Close the front of a plasma cleaner's cabinet round its welded chamber. Measure x from the centre line, heights from the bench and depth from the panel's face, in mm.

- The chamber is 330 wide and 382 high. Its 390 square flange, centred 217 high, stands 16 in front and cannot come off.
- Base and deck offer 4.5 holes behind the panel: x ±182 at 37 high; x -120, 0 and 120 at 405.
- Side covers have inner faces at x ±228.5. Their tongues, at 115, 350 and 650 high, slip inside an edge 40 deep. Their bottom lips, 16 to 17.5 high, start 18 deep.
- The top cover's underside is at 728.
- At 615.5 high: a breaker at x -114.5 (neck 16, M4 screws 14 above and 28 below), a nameplate at x 74 (2 mm rivets 69 apart) and an earth stud at x 55.
- An 8 mm door switch passes at x 160, 403 high.

Indoor use, 150 a year.

The flange is wider than the chamber behind it, so a closed window could never pass over it. I cut a notch open at the bottom, 332 wide and up to 383 high. The panel drops in from above with 1 mm to spare on each side and on top.

It is 1.5 mm 5052 sheet, laser cut, folded and powder coated. The notch leaves two legs only 62 wide. Flanges 40 deep along both sides stiffen them and give the cover tongues their edge. A third flange carries the top cover. Below 20 high the side flanges are cut back to 17.5 deep, so that the covers' bottom lips pass.

Five holes of 4 mm take pressed-in studs for base and deck. All lie behind the chamber flange, so none of them shows. A sixth, for the earth stud, is hidden by the nameplate. The breaker's hole is 16.4 and the door switch's 10, which leaves 1 mm round it.

The part in CadQuery (millimetres):

```python
"""Front panel."""

import math

import cadquery as cq

BOTH = (-1, 1)
CLEARANCE = {3: 3.4, 4: 4.5, 5: 5.5, 6: 6.6}
BULKHEAD_PLAY = 0.4
CAB_W = 460
PAN_TOP = 728
SKIN = 1.5
REVEAL, PAINT_GAP = 18, 0.2  # top and sides are three loose covers, which stop short of both panels' faces
PAN_X, PAN_LIP = CAB_W / 2 - SKIN - PAINT_GAP, 40
FRONT_LOW = 11
REAR_LOW = 20
BASE_ROW = 37
DECK_ROW = 405
FRONT_STUDS = [(s * 182, BASE_ROW) for s in BOTH] + [(x, DECK_ROW) for x in (-120, 0, 120)]  # the chamber's flange hides them
TRIM_Z, BREAKER_X, BREAKER_SCREWS, BREAKER_NECK = 615.5, -114.5, (14, -28), 16
NAMEPLATE_X, NAMEPLATE_PITCH, RIVET_D = 74, 69, 2
AXIS_Z = 217
REED_X = 160
REED_Z = 186
REED_THREAD = (8, 1)
ROOM = 305
WALL = 12.5
SHELL = ROOM + 2 * WALL
ROOF_Z = AXIS_Z + SHELL / 2
FRONT_BOND = (55, TRIM_Z)


def span(size, middle=0):
    return middle - size / 2, middle + size / 2


def holes(d, places):
    """Cutters through the panel's face, at points (x, z)."""
    return cq.Workplane("XZ").pushPoints(places).circle(d / 2).extrude(-SKIN)


def lip(plane, length, height, t):
    """A square flange; the plane's origin is where the flat's outer face ends, and height is measured from that face."""
    c = math.sqrt(0.5)
    return (
        cq.Workplane(plane)
        .moveTo(0, 0)
        .threePointArc((2 * t * c, 2 * t * (1 - c)), (2 * t, 2 * t))
        .lineTo(2 * t, height)
        .lineTo(t, height)
        .lineTo(t, 2 * t)
        .threePointArc((t * c, t * (2 - c)), (0, t))
        .close()
        .extrude(length)
    )


def pan(low):
    """An upright panel with its face at y = 0, and flanges at the top and both sides."""
    x, top = PAN_X - 2 * SKIN, PAN_TOP - 2 * SKIN
    flat = cq.Workplane("XY", origin=(0, 0, low)).box(2 * x, SKIN, top - low, centered=(True, False, False))
    side = lip(cq.Plane((x, 0, low), (1, 0, 0), (0, 0, 1)), top - 0.5 - low, PAN_LIP, SKIN)
    upper = lip(cq.Plane((x - 0.5, 0, top), (0, 0, 1), (-1, 0, 0)), 2 * x - 1, PAN_LIP, SKIN)
    return flat.union(side).union(side.mirror("YZ")).union(upper)


# the cover's lips pass here
notch = cq.Workplane("XY", origin=(0, REVEAL - 0.5, 0)).box(
    CAB_W, PAN_LIP - REVEAL + 0.5, REAR_LOW, centered=(True, False, False)
)
# drops over the chamber
opening = cq.Workplane("XZ").rect(SHELL + 2, 2 * (ROOF_Z + 1)).extrude(-SKIN).edges("|Y").fillet(1)

panel = (
    pan(FRONT_LOW)
    .cut(notch)
    .cut(opening)
    .cut(holes(4, FRONT_STUDS + [FRONT_BOND]))
    .cut(holes(REED_THREAD[0] + 2, [(REED_X, AXIS_Z + REED_Z)]))
    .cut(holes(BREAKER_NECK + BULKHEAD_PLAY, [(BREAKER_X, TRIM_Z)]))
    .cut(holes(CLEARANCE[4], [(BREAKER_X, TRIM_Z + z) for z in BREAKER_SCREWS]))
    .cut(holes(RIVET_D + 0.1, [(x, TRIM_Z) for x in span(NAMEPLATE_PITCH, NAMEPLATE_X)]))
)

result = panel
```
